This tray body holds 100 cryovials (4 N) in a freezer box and bears 20 N of stacked boxes on its rim, possibly all on one wall. Measured from the centre of the finished box's underside, it receives 0.12 mm of glued covering underneath, outside, over the rim and down the upper inside; the covered inner faces must leave 129.25 mm square for a loose grid, and the covered rim ends at 50.77 mm. A lid closes over it, with its underside at 50.92 mm and the inner faces of its side skirts 65.945 mm from the centre, and vials 48 mm high must fit below. Liquid nitrogen at -196 °C must run out at two opposite sides, even on a flat shelf; 200,000 are needed a year.

The walls have little room. Their inner faces stand at 64.745 mm, behind the covering. Card of 0.8 mm puts the outer faces at 65.545 mm, and 0.28 mm remains to the skirts once they are covered. One side wall, taken as a free column less its drain, bears about 27 N at an assumed 1,500 MPa, against 20 N.

The tray is a die-cut cross with four walls folded up. The folds have an inside radius of 0.8 mm, one thickness, and the bottom corners are relieved so that folds don't collide. The side walls butt against the front and rear.

A hole in the floor alone would be shut by the shelf. Each drain therefore cuts through the bottom fold, 24.5 mm long and up to 3.4 mm above the finished underside. About 2.5 mm of it is open above the floor. Its corners are rounded to 2.4 mm.

CAD program (build123d, mm):

```python
"""Base core."""

from build123d import *

BOARD = 0.8  # white-lined chipboard of base and lid: the thickest that leaves the vials their width and the lid its play
PAPER = 0.1  # wraps, hinge strip and the cloth of the inner hinge
STRIP = 0.25  # solid divider card, grain upright: the thickest that leaves ten standard cells in a row
GLUE = 0.02  # under all paper
SKIN = PAPER + GLUE
CELLS = 10
CELL = 12.7  # standard cryovial hole, clear between strips and from a strip to the turn-in
PITCH = CELL + STRIP
CORNER = 0.5  # radius of the upright corners
HEEL = 1.0  # inside radius of a wrap round the floor or top; it bridges the board's fold as it would an open score
TUCK = 0.15  # inside radius of the paper over a cut edge of board
INSIDE = CELLS * PITCH - STRIP  # between the turn-ins
DEPTH = 50  # clear height of the standard cryobox
SEAT = 0.15  # between the rear rim and the lid's top, room for the inner hinge
FLOOR = SKIN + BOARD
RIM = FLOOR + DEPTH - SEAT
BASE_HALF = INSIDE / 2 + SKIN + BOARD  # to the outside of the board
DRAIN_LENGTH, DRAIN_HEIGHT, DRAIN_RADIUS = 24.5, 3.4, 2.4  # it reaches as far into the floor as up the wall


class Tray:
    """Sizes of a square tray that lies on its floor or top."""

    def __init__(self, half, board, height):
        self.half, self.board, self.height = half, board, height
        self.fold = 2 * board
        self.floor, self.knee = half - self.fold, SKIN + self.fold  # where that fold begins and ends
        self.flat = half + GLUE - HEEL  # where the wrap's heel begins
        self.end = half - CORNER  # where an upright corner begins
        self.head = height - PAPER - TUCK  # where the wrap turns over the rim


BASE = Tray(BASE_HALF, BOARD, RIM)
BOTTOM = (Align.CENTER, Align.CENTER, Align.MIN)


def folded(start, heading, runs, thickness=PAPER):
    """Section of a folded sheet, along its left face. A run is a length, or a fold (radius, degrees to the left)."""
    at, way = Vector(start), Vector(heading)
    with BuildSketch() as section:
        with BuildLine():
            for run in runs:
                edge = JernArc(at, way, *run) if isinstance(run, tuple) else Line(at, at + way * run)
                at, way = edge @ 1, edge % 1
            offset(amount=thickness, side=Side.RIGHT)
        make_face()
    return section.sketch


def band(start, heading, runs, width, thickness=PAPER):
    """That section in the XZ plane, so wide along y."""
    with BuildPart() as sheet:
        with BuildSketch(Plane.XZ):
            add(folded(start, heading, runs, thickness))
        extrude(amount=width / 2, both=True)
    return sheet.part


def board_runs(tray):
    return (tray.fold - tray.board, 90), tray.height - SKIN - tray.knee


def board_tray(tray):
    """A cross of board folded up; the side walls butt on the front and rear."""
    start = (tray.floor, SKIN + tray.board)
    with BuildPart() as core:
        with Locations((0, 0, SKIN)):
            Box(2 * tray.floor, 2 * tray.floor, tray.board, align=BOTTOM)
        with PolarLocations(0, 2):
            add(band(start, (1, 0), board_runs(tray), 2 * tray.end, tray.board))
        with PolarLocations(0, 2, start_angle=90):
            add(band(start, (1, 0), board_runs(tray), 2 * (tray.half - tray.board - GLUE), tray.board))
        with GridLocations(2 * tray.half, 2 * tray.half, 2, 2):  # corner reliefs
            Box(2 * tray.fold, 2 * tray.fold, tray.knee, align=BOTTOM, mode=Mode.SUBTRACT)
    return core.part


def drains():
    """The room of both drain slots, across the bottom edges of the side walls."""
    with BuildPart() as slots:
        with BuildSketch(Plane.XZ):
            RectangleRounded(DRAIN_LENGTH, 2 * DRAIN_HEIGHT, DRAIN_RADIUS)
        extrude(amount=2 * BASE_HALF, both=True)
        with BuildSketch():
            with GridLocations(0, 2 * (BASE_HALF + SKIN), 1, 2):
                RectangleRounded(DRAIN_LENGTH, 2 * DRAIN_HEIGHT, DRAIN_RADIUS)
        extrude(amount=DRAIN_HEIGHT, both=True, mode=Mode.INTERSECT)
    return slots.part


with BuildPart() as core:
    add(board_tray(BASE))
    add(drains(), mode=Mode.SUBTRACT)

result = core.part
```
